- Purpose: the wet surface round a brewing scale, with the opening for spent filters behind it.
- Datum: the scale's centre, with x to the rear.
- Below, at (0, 0): a drain well, 128 mm inside, with a flange 152 mm across that is joined to this part all round. A loose grate, 139 mm across and 3 mm thick, rests on the well's ledge and should lie flush.
- At (165, 0): a waste tube in the worktop, 134 mm inside and 140 outside. A dripper with a 116 mm rim is tipped over it, and the tube's edge should not show.
- At (85, -60): the scale's lead, in a grommet for a 16 mm hole.
- Worktop holes for M5 hold-down studs, which are welded under this part: x = -66 and 231, y = ±66.
- Hot water, coffee and daily wiping.
- 100 a year.

One flat plate covers scale, lead and waste opening, so there is no joint between them for coffee to collect in. It is 304 stainless, laser cut, and 3 mm thick so that the grate lies flush in it.

The plate is 170 mm wide and 335 long, with 40 mm corner radii. That leaves about 10 mm between each stud's centre and the edge.

The well's hole is 140 mm: half a millimetre round the grate, with a 6 mm ledge of the well showing beneath to carry it. The waste opening is 130 mm, so the plate overhangs the tube's bore by 2 mm all round and hides its edge, yet clears the dripper's rim by 7 mm each side.

Between the two holes 30 mm of plate remain. The 16 mm lead hole sits beside that web, at least 17 mm from every edge.

CAD program (OpenSCAD, mm):

```openscad
// Scale tray. With the mouth of the waste chute behind the well, and the hole for the scale's lead between them.

$fn = 192;

TRAY = 170;
TRAY_THICK = 3;
WIDE_HOLE = 140;
SCALE_LEAD = [85, -60];
SCALE_LEAD_HOLE = 16;
CHUTE_REACH = 165;
CHUTE_MOUTH = 130;  // spent filters are tipped into the opening behind the scale

CORNER_R = 40;

// A flat steel mat with a hole at the origin; reach lengthens it along x, for a second hole at x = pipe.
module make_tray(reach, hole, pipe, pipe_hole) {
    difference() {
        translate([reach / 2, 0])
            offset(r = CORNER_R)
                square([TRAY + reach - 2 * CORNER_R, TRAY - 2 * CORNER_R], center = true);
        circle(d = hole);
        translate([pipe, 0])
            circle(d = pipe_hole);
    }
}

linear_extrude(height = TRAY_THICK)
    difference() {
        make_tray(CHUTE_REACH, WIDE_HOLE, CHUTE_REACH, CHUTE_MOUTH);
        translate(SCALE_LEAD)
            circle(d = SCALE_LEAD_HOLE);
    }
```
